- Job: a lever that grips plastic sprues 3 to 8 mm across; 3,000 a year.
- Datum: pivot axis, jaw open; x outward, z up.
- Pivot: 3 m6 dowel, greased, in a slot 8.2 wide.
- Drive: a piston's flat face at x = −2.25, axis at z = 16, in a 12 mm bore that the tail enters. It pushes outward with 68 N, at most 90 N.
- Swing: 16.5° until the tips meet at x = −10.25. Open, the tip is at z = −37 and no further in than x = −1.25.
- Stops: open, a flank through (0.25, 10) and (−2.5, 2.5); at 18°, a face at z = 2.5, inward of that flank. The corner between them is rounded to R3.
- Spring: 7.4 across, axis at z = −7, end face at x = 1.75, 20 to 30 N. It bows upward as the jaws shut.
- Grip: 24.5 N at z = −25.
- Room: x up to 8.7 throughout the swing.
- Life: 1.5 million cycles.

Nearly everything here lies in one outline, so the jaw is milled from flat bar, 8 mm thick. 7075-T6 gives strong teeth, and hard anodising makes the pivot hole a bearing. That hole is reamed to 3.1 mm and keeps 0.07 mm of play once coated.

The nose has a 3 mm radius centred at z = 16.5. It passes from 0.5 above the piston's axis to 0.4 below, so it mostly rolls. The tail's inner face and the heel's top are cut to lie flat on the two stops.

The gripping face slopes 16.5°, so the two faces are parallel as the tips meet. It has twelve right-angled grooves, 2 mm apart and 0.9 deep, and a lip 0.4 proud.

The spring's notch flares by 5° a side to give the bow room. It leaves a back of 3.55 x 8 mm: 33 N at the tip, 29 mm away, gives 57 MPa. An R0.5 corner in the spring seat limits the stress peak there.

CAD program (build123d, mm):

```python
"""Jaw."""

import math
from build123d import *

BODY_L = 42
HOLE_CHAMFER = 0.3
BORE_D = 12
BORE_DROP = 14
WEB_W = 21  # the web that the slot leaves, at the bore's underside
WEB_DROP = 27.5  # the web's underside stops the closing jaws
WEB_ANGLE = 20  # its sides stop the opening jaws
PIVOT_SPACING = 20.5
PIVOT_DROP = 30
PIN_BEARING_D = 3.1  # running fit in the jaw, 0.07 of play once coated
JAW_T = 8
JAW_OUT = 25
JAW_SWING = 16.5  # the lips meet in the middle
JAW_STOP = 18  # one jaw can follow a sprue past the middle this far, until its heel meets the web
JAW_BACK = 5.4  # outward of the pivot
KNEE_Z = 4.5
KNEE_R = 5
TAIL_ANGLE = 15
TAIL_R = 0.5
TIP_ANGLE = 10
TIP_R = 1.5
LIP_H = 0.4  # the lips meet while the teeth are still apart
LIP_R = 0.3
TEETH = 12
TOOTH_PITCH = 2
TOOTH_DEPTH = 0.9
FIRST_GROOVE = 11.8  # along the toothed face, from the pivot
NOSE_R = 3
NOSE_Z = 16.5
NECK_Z = 14  # where the tail runs into the nose
INSIDE_R = 2.2
HEEL_REACH = 7.75
HEEL_LEAD = 0.5  # leads the jaw into the slot
NOTCH_W = 8.6  # at its floor; the notch goes right across the jaw, and the spring bows in it without touching
NOTCH_FLARE = 5
NOTCH_R = 3.5
NOTCH_RELIEF = 0.1  # its floor lies this far behind the spring's seat
SEAT_D = 8  # milled into the notch's round corners, it holds only the spring's end coil
SEAT_R = 0.5  # round its floor, where the jaw's back is bent most; it also centres the end coil
PISTON_L = 7.8
PISTON_HOME = 0.2  # each piston stays this far from the middle, so that the open jaws rest on the web
SPRING_FITTED = 24
SPRING_ARM = 7  # below the pivots


def sin(degrees):
    return math.sin(math.radians(degrees))


def cos(degrees):
    return math.cos(math.radians(degrees))


def tan(degrees):
    return math.tan(math.radians(degrees))


SHOULDER_Z = JAW_OUT + BODY_L
PIVOT_X = PIVOT_SPACING / 2
PIVOT_Z = SHOULDER_Z - PIVOT_DROP
CREST = PIVOT_X - LIP_H
NOSE_X = PISTON_HOME + PISTON_L + NOSE_R - PIVOT_X
SEAT_X = SPRING_FITTED / 2 - PIVOT_X


def web_side(drop):
    """Half the width of the web that the slot leaves under the bore."""
    return WEB_W / 2 - (drop - BORE_DROP - BORE_D / 2) * tan(WEB_ANGLE)


def on_face(inward, along):
    """A point of the open jaw, measured from the pivot square to the toothed face and along it."""
    return (along * sin(JAW_SWING) - inward * cos(JAW_SWING), -along * cos(JAW_SWING) - inward * sin(JAW_SWING))


def corner(sketch, x, y):
    """The corner of a sketch that lies nearest to a point."""
    return sketch.vertices().sort_by_distance((x, y, 0))[0]


def jaw_outline():
    """The jaw's outline before its teeth are cut."""
    # Gripping face: the line of the crests, and the lip, which reaches down to z = -37
    last_groove = FIRST_GROOVE + (TEETH - 1) * TOOTH_PITCH
    first_crest = on_face(CREST, FIRST_GROOVE - TOOTH_PITCH + TOOTH_DEPTH)
    lip_along = (PIVOT_Z - LIP_R - (PIVOT_X - LIP_R) * sin(JAW_SWING)) / cos(JAW_SWING)
    lip = on_face(PIVOT_X, lip_along + LIP_R / tan((90 + JAW_SWING - TIP_ANGLE) / 2))
    # Back and tail, up to the nose that the piston pushes
    tip = (JAW_BACK, lip[1] + (JAW_BACK - lip[0]) * tan(TIP_ANGLE))
    knee = (JAW_BACK, KNEE_Z)
    tail = (JAW_BACK - (NOSE_Z + NOSE_R - KNEE_Z) * tan(TAIL_ANGLE), NOSE_Z + NOSE_R)
    neck = (web_side(PIVOT_DROP - NECK_Z) - PIVOT_X, NECK_Z)
    # The heel's top lies flat under the web at the end of the swing, the tail's inner face on the web's side when the jaw is open
    heel_top = (PIVOT_DROP - WEB_DROP) / cos(JAW_STOP)
    heel = (-HEEL_REACH, heel_top - HEEL_REACH * tan(JAW_STOP))
    crook_x = (web_side(PIVOT_DROP - heel_top) - PIVOT_X) / (1 - tan(WEB_ANGLE) * tan(JAW_STOP))
    crook = (crook_x, heel_top + crook_x * tan(JAW_STOP))
    # Notch for the spring: it flares from its floor to the heel above, and to the first tooth's flank below
    floor, flare, flank = SEAT_X + NOTCH_RELIEF, tan(NOTCH_FLARE), tan(45 + JAW_SWING)
    floor_top, floor_foot = (floor, NOTCH_W / 2 - SPRING_ARM), (floor, -NOTCH_W / 2 - SPRING_ARM)
    mouth_top = (-HEEL_REACH, floor_top[1] + (floor + HEEL_REACH) * flare)
    depth = (first_crest[1] + (floor - first_crest[0]) * flank - floor_foot[1]) / (flank - flare)
    mouth_foot = (floor - depth, floor_foot[1] - depth * flare)
    with BuildSketch() as outline:
        Polygon(lip, tip, knee, tail, (NOSE_X, tail[1]), neck, crook, heel, mouth_top, floor_top, floor_foot, mouth_foot, first_crest,
                on_face(CREST, last_groove + TOOTH_DEPTH), on_face(PIVOT_X, last_groove + TOOTH_DEPTH + LIP_H), align=None)
        with BuildLine():
            nose = CenterArc((NOSE_X, NOSE_Z), NOSE_R, 90, 210)
            Line(nose @ 1, nose @ 0)
        make_face()
        for point, radius in ((lip, LIP_R), (tip, TIP_R), (knee, KNEE_R), (tail, TAIL_R), (neck, INSIDE_R), (crook, INSIDE_R), (floor_top, NOTCH_R), (floor_foot, NOTCH_R)):
            fillet(corner(outline, *point), radius)
    return outline.sketch


with BuildPart() as jaw:
    extrude(Plane.XZ * jaw_outline(), amount=JAW_T / 2, both=True)
    chamfer(jaw.edges().filter_by(Axis.Z).group_by(Axis.X)[0], HEEL_LEAD)
    # Teeth: right-angled grooves across the face
    with BuildSketch(Plane.XZ):
        with Locations(*[on_face(CREST - TOOTH_DEPTH, FIRST_GROOVE + k * TOOTH_PITCH) for k in range(TEETH)]):
            Polygon((0, 0), on_face(TOOTH_DEPTH, -TOOTH_DEPTH), on_face(TOOTH_PITCH, 0), on_face(TOOTH_DEPTH, TOOTH_DEPTH), align=None)
    extrude(amount=JAW_T, both=True, mode=Mode.SUBTRACT)
    # Pivot bearing, countersunk on both sides
    with Locations(Plane.XZ.offset(JAW_T / 2), Plane.ZX.offset(JAW_T / 2)):
        CounterSinkHole(PIN_BEARING_D / 2, PIN_BEARING_D / 2 + HOLE_CHAMFER, counter_sink_angle=90)
    # Seat for the spring
    with BuildSketch(Plane.XY.offset(-SPRING_ARM)) as seat:
        with Locations((SEAT_X, 0)):
            Rectangle(NOTCH_R, SEAT_D / 2, align=(Align.MAX, Align.MIN))
        fillet(seat.vertices().group_by(Axis.X)[-1].sort_by(Axis.Y)[-1], SEAT_R)
    revolve(axis=Axis((0, 0, -SPRING_ARM), (1, 0, 0)), mode=Mode.SUBTRACT)

result = jaw.part
```
